Servo motor shaft, 3,000 rpm, 20,000 a year. Positions run rearwards from the output shoulder, mm.

- Output: 11 k6 x 23, M4 centre hole; 5.2 N m peak, 400 N across at mid-length, 130 N inwards.
- Rubber seal lip on 19, from 3 to 10.
- Bearing, bore 20, 14.5 to 26.5, with a 0.3 shim and a DIN 471 circlip in front. The shaft enters it from behind. A second 0.3 shim and a spacer, bore 20.1, 26.8 to 55.65, stand between it and the brake hub.
- Brake hub, bore 20, 55.65 to 73, stopped at 73; key 6 x 6 x 14.
- Rotor core with end plates, bore 16, 76 to 122, fitted from the rear; its sheets have a 2.9 wide tab reaching in to 7.2 from the axis.
- Bearing, bore 12, 136 to 144, then a spacer, bore 12.1, to 153, which stops the resolver rotor.
- Resolver rotor, bore 9.52, 153 to 169, on a tolerance ring 9.8 wide for a groove 8.5 across and 10 wide; 2 mm key in line with the core's tab.
- The rear end takes a press ram, clear of the resolver.

Everything on this shaft but the hub's key goes on from one end or the other, so the diameters step down both ways from a 24 mm collar at 73 to 76. The collar stops the brake hub on one side and the rotor core on the other.

C45 turns well and can be induction hardened where the seal lip runs. The bearing seats are ground between centres, with reliefs at the ground shoulders. The seal track is 19 and the front bearing seat 20.01, so the bearing slides over the track without scratching it.

The weakest loaded section is the relief at the output shoulder, 10.6 across. Bending of 400 x 11.5 = 4.6 N m gives 39 MPa and torsion 22 MPa, or 55 MPa combined. That is low for C45.

The core's keyway is 3 wide and runs out over a 14 mm neck, so the sheets slide on from the rear. The tail ends at 170, 1 mm beyond the resolver, and takes the ram.

The model, in CadQuery:

```python
"""Shaft."""

import math
import cadquery as cq

FRONT_L = 33
HOUSING_L = 109
REAR_AT = FRONT_L + HOUSING_L
HUB_AT = 2.5
SPIGOT_L = 6
TRACK_D = 19
SEAL_W = 7
SEAL_AT = HUB_AT + 0.5
FRONT_BEARING, FRONT_BEARING_AT = (20, 42, 12), 14.5  # 6004, fixed
REAR_BEARING, REAR_BEARING_AT = (12, 28, 8), REAR_AT - SPIGOT_L  # 6001, floating
SHAFT_CLIP_T, SHAFT_CLIP_GROOVE, SHAFT_CLIP_SLOT = 1.2, 19, 1.3
SHIM_T = 0.3  # picked by gauge before the rotor is pressed in: one behind the inner ring sets the gap, one in front fills the room to the circlip
SHAFT_CLIP_AT = FRONT_BEARING_AT - SHIM_T - SHAFT_CLIP_T
KEY_W, KEY_L, KEY_DEPTH, KEY_AT = 6, 14, 3.5, 64  # DIN 6885 A
STACK_AT, SHEET, SHEETS = 79, 0.5, 80
STACK_L = SHEET * SHEETS
STACK_END = STACK_AT + STACK_L
CORE_BORE = 16
PLATE_T = 3
END_D, END_L, CENTRE_THREAD, CENTRE_DRILLED, CENTRE_D = 11.01, 23, 10, 14, 6
JOURNAL_D, TAIL_JOURNAL_D = FRONT_BEARING[0] + 0.01, REAR_BEARING[0] + 0.01  # k6
SHOULDER_D, SHOULDER_L = 16.4, 0.8
TRACK_END = SEAL_AT + SEAL_W + 0.3  # the seal's track is thinner than the bearing's seat, so the ring passes clear of it
COLLAR_D, COLLAR_AT, COLLAR_END = 24, 73, STACK_AT - PLATE_T
CORE_SEAT_D, CORE_SEAT_END, NECK_D = CORE_BORE + 0.03, STACK_END + PLATE_T + 2, 14
SLOT_W, SLOT_FLOOR = 3, 7.1  # keyway for the laminations' tabs
UNDERCUT_W, SHORT_UNDERCUT_W, UNDERCUT = 1.3, 0.9, 0.2  # reliefs at the ground shoulders
RESOLVER_BORE = 9.52
RESOLVER_L = 16
RESOLVER_AT = 153
RESOLVER_END = RESOLVER_AT + RESOLVER_L
TAIL_D, TAIL_AT, SHAFT_END = RESOLVER_BORE - 0.04, RESOLVER_AT - 1, RESOLVER_END + 1
GRIP_D, GRIP_L, GRIP_AT = 8.5, 10, RESOLVER_AT + 3  # groove of the tolerance ring
TAIL_KEY_W, TAIL_KEY_FLOOR = 2, 3.7  # keyway for the resolver's rotor, in line with the laminations' one


def lean(length, angle):
    return length * math.tan(math.radians(angle))


def half_section(*points):
    """A half section of (radius, z) points, to be revolved about Z."""
    return cq.Workplane("XZ").polyline(points).close()


def ring_section(bore, outside, start, end):
    return half_section((bore / 2, start), (outside / 2, start), (outside / 2, end), (bore / 2, end))


def tapped_hole(size, core, thread, drilled):
    """A blind tapped or reamed hole with its countersink, running from z = 0 towards -Z."""
    r, c = size / 2, core / 2
    return half_section((0, 1), (r + 0.2, 1), (r + 0.2, 0), (r, -0.2), (r, -thread), (c, -thread), (c, -drilled), (0, -drilled - lean(c, 20))).revolve()


def shaft_points():
    """The shaft's outside as (radius, z), from the drive end."""
    end, shoulder, track, journal, collar, seat, neck, rear, tail = (d / 2 for d in (END_D, SHOULDER_D, TRACK_D, JOURNAL_D, COLLAR_D, CORE_SEAT_D, NECK_D, TAIL_JOURNAL_D, TAIL_D))
    return [(end - 0.5, -END_L), (end, 0.5 - END_L), (end, 0), (shoulder, 0), (shoulder, SHOULDER_L), (track, SEAL_AT), (track, TRACK_END), (journal, TRACK_END + 1), (journal, COLLAR_AT),
            (collar - 0.3, COLLAR_AT), (collar, COLLAR_AT + 0.3), (collar, COLLAR_END - 0.3), (collar - 0.3, COLLAR_END),
            (seat, COLLAR_END), (seat, CORE_SEAT_END - 1.5), (seat - 0.4, CORE_SEAT_END), (neck, CORE_SEAT_END), (neck, REAR_BEARING_AT),
            (rear, REAR_BEARING_AT), (rear, TAIL_AT - 1), (rear - 0.4, TAIL_AT), (tail, TAIL_AT), (tail, SHAFT_END - 1), (tail - 0.5, SHAFT_END)]


SHAFT_GROOVES = [(END_D - 2 * UNDERCUT, -UNDERCUT_W, 0), (SHAFT_CLIP_GROOVE, SHAFT_CLIP_AT, SHAFT_CLIP_AT + SHAFT_CLIP_SLOT),
                 (FRONT_BEARING[0] - 2 * UNDERCUT, COLLAR_AT - UNDERCUT_W, COLLAR_AT), (CORE_BORE - 2 * UNDERCUT, COLLAR_END, COLLAR_END + SHORT_UNDERCUT_W),
                 (REAR_BEARING[0] - 2 * UNDERCUT, REAR_BEARING_AT, REAR_BEARING_AT + UNDERCUT_W), (GRIP_D, GRIP_AT, GRIP_AT + GRIP_L)]
TAIL_CENTRE_D = 3

shaft = half_section((0, -END_L), *shaft_points(), (0, SHAFT_END)).revolve()
for floor, start, end in SHAFT_GROOVES:
    shaft = shaft.cut(ring_section(floor, COLLAR_D + 1, start, end).revolve())

# Centre holes; the one at the drive end is tapped
shaft = (
    shaft
    .cut(tapped_hole(4, 3.3, CENTRE_THREAD, CENTRE_DRILLED).rotate((0, 0, 0), (1, 0, 0), 180).translate((0, 0, -END_L)))
    .cut(half_section((0, -END_L), (CENTRE_D / 2, -END_L), (0, lean(CENTRE_D / 2, 60) - END_L)).revolve())
    .cut(half_section((0, SHAFT_END), (TAIL_CENTRE_D / 2, SHAFT_END), (0, SHAFT_END - lean(TAIL_CENTRE_D / 2, 60))).revolve())
)

# Keyways for the brake hub, the laminations and the resolver's rotor
key_slot = (
    cq.Workplane("XZ", origin=(0, FRONT_BEARING[0] / 2 - KEY_DEPTH, KEY_AT))
    .slot2D(KEY_L, KEY_W, 90)
    .extrude(-KEY_W)
)
stack_slot = (
    cq.Workplane("XZ", origin=(0, SLOT_FLOOR, (STACK_AT + CORE_SEAT_END + SLOT_W) / 2))
    .slot2D(CORE_SEAT_END + SLOT_W - STACK_AT + SLOT_W, SLOT_W, 90)
    .extrude(-SLOT_W)
)
tail_slot = (
    cq.Workplane("XZ", origin=(0, TAIL_KEY_FLOOR, SHAFT_END))
    .slot2D(2 * (SHAFT_END - RESOLVER_AT - TAIL_KEY_W) + TAIL_KEY_W, TAIL_KEY_W, 90)
    .extrude(-TAIL_KEY_W)
)

result = shaft.cut(key_slot).cut(stack_slot).cut(tail_slot)
```
